We need the piece by which the user lifts the robot's top lid. It is the bright accent at the lid's rear edge.

Datum: the robot's vertical axis and the floor.
- The lid's rim has a radius of 136.5 mm. A flat tab, 54 mm wide, reaches from it to radius 142.5 with its top at height 84.3; the piece is carried there.
- Beyond the tab lies the fixed shell. Its shoulder is an arc of radius 36 centred at radius 137.4, height 49.8, cut flat at about height 84 under your piece.
- The notch in the ring round the lid is 61 mm wide.

A finger lifts with up to 10 N at the outer edge, against a magnet. The piece must not rub on the shell when the lid shuts. 60,000 a year.

The piece has to bridge from the lid to the shoulder and offer an edge to a fingertip. I make it a crescent, 60 wide in the 61 notch, 6 deep at its ends and 19.4 in the middle, where it reaches radius 156.

It is 1.7 thick and flat throughout. The inner part lies on the tab at 84.3, where it is glued. The shell under the lip is cut flat at about 84 and falls away from near radius 149, so the lip is about 0.3 clear of it at the closest and shuts without rubbing. The lip is rounded by 0.6 above and below for the finger.

A lip that fell with the shoulder, 0.3 clear of it, would give the finger no hold from below. A lift of 10 N would hang on friction, and at a coefficient of 0.5 that takes a push of 20 N. So the lip runs on flat, with its underside at 84.3 and its top at 86; at radius 156 the shoulder lies at 80.6, which leaves 3.7 for the fingertip.

The lip overhangs the tab by 13.5. At 10 N the section there, about 55 x 1.7, sees 135 / 26 = 5 MPa, which is little for ABS. ABS also takes the silver paint well. The piece is moulded with its parting at the flat underside; along the lip the parting steps up to the top of the lower rounding, which keeps flash off the edge that the finger pulls on. It is gated at one end, away from the lip.

The model, in CadQuery:

```python
"""Lid grip. A flat crescent, whose rounded lip stands out over the falling shoulder, so that a fingertip gets under it."""

import math
import cadquery as cq

LID_R = 136.5
GRIP_HALF = 30
GRIP_Y = -156
GRIP_Z = 84.3
GRIP_TOP = 86

end = -math.sqrt((LID_R + 0.1) ** 2 - GRIP_HALF ** 2)

grip = (
    cq.Workplane("XY", origin=(0, 0, GRIP_Z))
    .moveTo(GRIP_HALF, end)
    .threePointArc((0, -LID_R - 0.1), (-GRIP_HALF, end))
    .lineTo(-GRIP_HALF, end - 6)
    .threePointArc((0, GRIP_Y), (GRIP_HALF, end - 6))
    .close()
    .extrude(GRIP_TOP - GRIP_Z, taper=1)
    .faces("<Y")
    .edges("<Z or >Z")
    .fillet(0.6)  # above, and below where the finger pulls
)

result = grip
```
